When the robot's quill drops too far, a urethane ring on it lands on a fixed cap. I want the collar that backs this ring.

The quill is 16 mm in diameter, with ball grooves along it. The ring is 30 mm outside and 20 mm long, and lies under your collar. Above the collar, a standard circlip for a 16 mm shaft sits in its groove, about 19.6 mm outside; it goes on after the collar. At full speed we estimate up to 6 kN upward through ring, collar and circlip. In normal running there is no load, but the collar mustn't rattle or turn. All this moves inside a bellows whose folds come in to 34 mm, so nothing may stick out that far. One per robot, 300 a year.

The circlip takes the blow and the clamp only keeps the collar quiet, so one M3 screw is enough. It draws a 1.2 mm slit shut, and its head sinks in a notch and stands out only about 0.3 mm.

At 30 mm outside the collar covers the whole ring and stays 2 mm clear of the folds. It is 10 mm high, with the screw at half height.

6 kN on the ring between 16 and 19.6 mm is about 60 MPa on average. The bore's upper edge is left sharp, so the circlip is loaded close to its groove and isn't levered out; only the lower edge has a lead-in for sliding it on. The circlip's own edges press harder than the average, so I choose C45 over aluminium. It is turned from the bar, tapped, slit and nickel plated.

CAD program (CadQuery, mm):

```python
"""Stop collar. A circlip in a groove of the quill backs it."""

import cadquery as cq

CLEAR = {3: 3.4}
LEAD_IN = 0.5
QUILL_D = 16
COUNTERBORE_M3 = 6
STOP_COLLAR = dict(outer=30, bore=QUILL_D, height=10, screw=3, offset=11.2, level=5, seat=3.5, thread=13)
SLIT, COUNTERBORE = 1.2, {3: COUNTERBORE_M3}


def head_notch(size, plane):
    """Room for the head of a collar's screw, open to the outside."""
    length, width = size["outer"] / 2 - size["offset"], COUNTERBORE[size["screw"]]
    return (
        cq.Workplane(plane)
        .workplane(offset=size["seat"])
        .center(length / 2, 0)
        .slot2D(length + width, width)
        .extrude(size["outer"] / 2)
    )


def slit_and_screw(body, size):
    """Makes a clamp of a collar: the screw draws the slit shut."""
    across = cq.Plane(origin=(size["offset"], 0, size["level"]), xDir=(1, 0, 0), normal=(0, 1, 0))
    r = size["outer"] / 2
    slit = cq.Workplane("XY").box(r, SLIT, 4 * size["height"]).translate((r / 2 + 1, 0, 0))
    clearance = cq.Workplane(across).circle(CLEAR[size["screw"]] / 2).extrude(size["seat"])
    thread = cq.Workplane(across).circle(size["screw"] / 2).extrude(-size["thread"])
    return body.cut(slit).cut(head_notch(size, across)).cut(clearance).cut(thread)


r, bore, h, c = STOP_COLLAR["outer"] / 2, STOP_COLLAR["bore"] / 2, STOP_COLLAR["height"], LEAD_IN

# Half section of a round piece, as (radius, height).
collar = (
    cq.Workplane("XZ")
    .polyline([(bore + c, 0), (r - c, 0), (r, c), (r, h - c), (r - c, h), (bore, h), (bore, c)])
    .close()
    .revolve(360, (0, 0, 0), (0, 1, 0))
)

result = slit_and_screw(collar, STOP_COLLAR)
```
